A hand exoskeleton presses each finger and the thumb closed through a hard plastic cuff on the back of the digit. This part lies between cuff and skin. The cuff's underside is flat, 17 mm wide and 35 mm long, with its front edge rounded off over the first 2.5 mm; the rear edge, toward the knuckle, has only 1 mm radius. The force is up to about 15 N, held for minutes at a time, and neighbouring fingers are only 21 mm apart. It reaches the cuff through a pin on which the cuff turns freely, 1 mm behind the start of the flat; two straps hold the cuff to the finger, the rear one centred 23 mm behind the pin. Each device takes five, so 100 a year, plus spares because they wear and get dirty.

Soft foam spreads the force and takes up the difference between a flat cuff and a round finger. At 5 mm thick it has room to give before the finger feels the plastic, provided that the foam is firm enough for the pressure at the front.

The pad is 34.5 x 17 mm, or about 583 mm² with its corners rounded, so 15 N comes to roughly 26 kPa on average. The front end gets far more, because the pin is there. If the cuff tips about its rear strap, the pressure falls from the pad's front end to nothing 24 mm back, and acts 7 mm behind the pin. The strap then pulls with 15 x 7 / 16 = 6.6 N, the pad carries 21.6 N, and its front end sees 2 x 21.6 / 24 = 1.8 N on each millimetre of length. A round finger, say 17 mm thick, that sinks 2.5 mm into the foam touches only about 12 mm of its width, so that is 1.8 / 12 = 0.15 N/mm², or about 150 kPa. Upholstery foam would go flat there. The sheet must be a closed-cell foam, such as polyethylene, that takes at least 150 kPa to squash to half its thickness. The middle of the finger sinks in deeper than its sides, so about 2 mm is then left over the plastic.

The skin under the front end takes the same 150 kPa, far above blood pressure at about 16 kPa, so no blood flows there while the force is held. No foam cures that: the hand must be opened after a few minutes, and the skin looked at for marks that stay.

The pad is no wider than the cuff, because the next finger needs the room beside it. At the front it begins where the flat underside begins, 2.5 mm back, so the whole end is glued and can't peel off the rounded edge. At the rear it runs 2 mm past the cuff, which keeps the cuff's sharper edge off the skin when the finger bends.

The corners have 2 mm radius. With no holes and one thickness, it is simply cut from flat sheet and glued on, and a worn one is cheap to replace.

The part in OpenSCAD (millimetres):

```openscad
// Cuff pad. x runs toward the knuckle from 4 mm behind the cuff's front edge; the face at z = 0 is glued to the cuff, and the skin lies at z = 5.

$fn = 96;

CUFF_FOAM = 5;
CUFF_HALF = 8.5;
CUFF_END = 31;

back = -1.5;
corner = 2;

module cuff_pad_face() {
    translate([back + corner, -CUFF_HALF + corner])
        offset(r = corner)
            square([CUFF_END + 2 - back - 2 * corner, 2 * (CUFF_HALF - corner)]);
}

thickness = CUFF_FOAM;

linear_extrude(height = thickness)
    cuff_pad_face();
```
